- Job: close the grease chamber at a robot's forearm-roll joint. It holds the shaft seal in the fixed elbow housing and lets old grease out.
- Datum 0 is the reducer's seat in the housing; levels count outward.
- Housing: 150 mm H7 bore, open at 36.
- Reducer: 147 mm flange from 0 to 11, with twelve 5.5 mm holes on a 132 mm circle over M5 threads in the housing. Its fixed body is 115 mm across, up to 24.
- Seal: 100 x 120 x 12, running on a 100 mm track that reaches from 25 to 38.
- Grease leaves the reducer on its outer side. The housing's only outlet is a 5 mm hole into the bore at level 16.
- Wet spray outside, grease inside.
- 200 a year.

The ring must hold a seal, stop leakage round its outside and lead grease to one hole, whatever its angle. I turn it from 6061 tube, as it carries only clamping load, and paint it against the spray.

It stands on the reducer's flange from 11 to 38. Twelve 5.5 mm holes let longer screws clamp ring and reducer together, so the housing needs no more threads. The seal sits in a 120 mm seat, 12 deep, against a 117 mm shoulder. That bore also clears the reducer body by 1 mm all round.

Four radial 5 mm holes at level 16 open into a groove 6 mm wide and 3 deep. Grease runs round the groove to the outlet. Nearer the open end, a 146 mm groove takes a 2.5 mm O-ring. With 2 mm of depth to the housing bore, the cord is squeezed by a fifth. The screw holes pass the O-ring by and lead from the wet side to the reducer's flange, so both faces of the flange get liquid sealant at assembly.

The model, in OpenSCAD:

```openscad
// J4 seal ring.

$fn = 96;

WIDE_FIT = 0.12;  // the ring's play in the housing's bore, on the diameter
CLEAR_M5 = 5.5;  // ISO 273
eps = 0.01;

R4_FLANGE = 11;
R4_BODY = 115;
R4_PCD = 132;
J4_SEAT = -86;
J4_OUTLET = [-102, 119];
J4_SEAL = [100, 120, 12];
OUTLET_LEVEL = J4_SEAT - J4_OUTLET[0];
RING_GROOVE = [146, 28, 31.3];  // diameter, from, to
RING_TOP = 38;
RING_R = (150 - WIDE_FIT) / 2;
EDGE = 0.5;
GREASE_WAY = 5;

J4_SEAL_RING = [
    // outside, upward
    [RING_R, R4_FLANGE],
    [RING_R, OUTLET_LEVEL - 3],
    [144 / 2, OUTLET_LEVEL - 3],
    [144 / 2, OUTLET_LEVEL + 3],
    [RING_R, OUTLET_LEVEL + 3],
    [RING_R, RING_GROOVE[1]],
    [RING_GROOVE[0] / 2, RING_GROOVE[1]],
    [RING_GROOVE[0] / 2, RING_GROOVE[2]],
    [RING_R, RING_GROOVE[2]],
    [RING_R, RING_TOP],
    // bore, downward
    [J4_SEAL[1] / 2, RING_TOP],
    [J4_SEAL[1] / 2, 26],
    [(R4_BODY + 2) / 2, 26],
    [(R4_BODY + 2) / 2, R4_FLANGE],
];

function unit(v) = v / norm(v);

// A counterclockwise profile with its outside corners chamfered.
function chamfered(profile, edge) = let (n = len(profile)) [
    for (k = [0 : n - 1])
        let (
            p = profile[k],
            a = unit(profile[(k + n - 1) % n] - p),
            b = unit(profile[(k + 1) % n] - p)
        )
        each (b[0] * a[1] - b[1] * a[0] > 0 ? [p + a * edge, p + b * edge] : [p])
];

module screws() {
    for (k = [0 : 11])
        rotate([0, 0, 15 + 30 * k])
            translate([R4_PCD / 2, 0, R4_FLANGE - eps])
                cylinder(d = CLEAR_M5, h = RING_TOP - R4_FLANGE + 2 * eps);
}

module grease_ways() {
    for (angle = [0 : 90 : 270])
        rotate([0, 0, angle])
            translate([75 - 18, 0, OUTLET_LEVEL])
                rotate([0, 90, 0])
                    cylinder(d = GREASE_WAY, h = 18);
}

module seal_ring() {
    difference() {
        rotate_extrude($fn = 192)
            polygon(chamfered(J4_SEAL_RING, EDGE));
        screws();
        grease_ways();
    }
}

seal_ring();
```
